- Insulates one side of a motor coil from the stator iron; two of them face each other across a tooth.
- Datum: motor axis, with the tooth's centreline along x.
- Tooth: 13 mm wide, 240 mm long. The slot's inner end is at x = 53.5, and the yoke closes it at x = 79.
- Copper lies between x = 54 and 77.7. The next tooth stands at 30°, so each side of a coil has 15° to itself.
- At both ends of the tooth, 120.5 mm from its middle, an insulating cap begins. Its foot is 13.2 mm wide and 3 mm high and fits between the two liners.
- The coil is wound tightly over liners and caps, then slid onto the tooth and potted.
- 680 V DC link; winding up to 155 °C.
- 48,000 a year.

The section is the same from end to end, so an extruded profile cut to length does it, without a mould 247 mm long. PPSU stands the winding's heat and is tough enough for wire to be wound over it.

It is a channel 0.5 mm thick, since every tenth here is taken from the copper. The back lies 6.6 from the centreline, 0.1 clear of the tooth. One flange covers the coil's inner face and the other its outer face. They stop 14.0 and 20.5 from the centreline, 0.3 short of the 15 degree line, so neighbouring coils don't touch.

The weak place for insulation is the joint with the cap. The liner therefore runs 3 mm past each end of the window and overlaps the cap's foot. That gives about 4 mm of creepage from wire to iron.

CAD program (CadQuery, mm):

```python
"""Slot liner."""

import math
import cadquery as cq

STACK_L = 240
TEETH = 12
TOOTH_W = 13
SLOT_TOP = 53.5
SLOT_BOTTOM = 79
COIL_PLAY, COIL_END_PLAY = 0.1, 0.5  # round the tooth
WINDOW_W, WINDOW_L = TOOTH_W + 2 * COIL_PLAY, STACK_L + 2 * COIL_END_PLAY
LINER_T, LINER_LAP, LINER_SHORT = 0.5, 3, 0.3  # the liners overlap the caps: 4 of creepage from wire to iron
SADDLE_W = WINDOW_W + 2 * LINER_T
CAP_OUTER = (1.2, 37)
COIL_FROM, COIL_TO = SLOT_TOP + LINER_T, SLOT_BOTTOM - COIL_PLAY - CAP_OUTER[0]


def tan(degrees):
    return math.tan(math.radians(degrees))


def make_slot_liner():
    """A channel round one side of a coil."""
    inner, outer = (x * tan(180 / TEETH) - LINER_SHORT for x in (SLOT_TOP, COIL_TO))
    back, floor, end = WINDOW_W / 2, SADDLE_W / 2, COIL_TO + LINER_T
    return (
        cq.Workplane("XY")
        .polyline([(SLOT_TOP, inner), (SLOT_TOP, back), (end, back), (end, outer),
                   (COIL_TO, outer), (COIL_TO, floor), (COIL_FROM, floor), (COIL_FROM, inner)])
        .close()
        .extrude(WINDOW_L / 2 + LINER_LAP, both=True)
        .edges("|Z").edges("<Y").fillet(LINER_T)
    )


result = make_slot_liner()
```
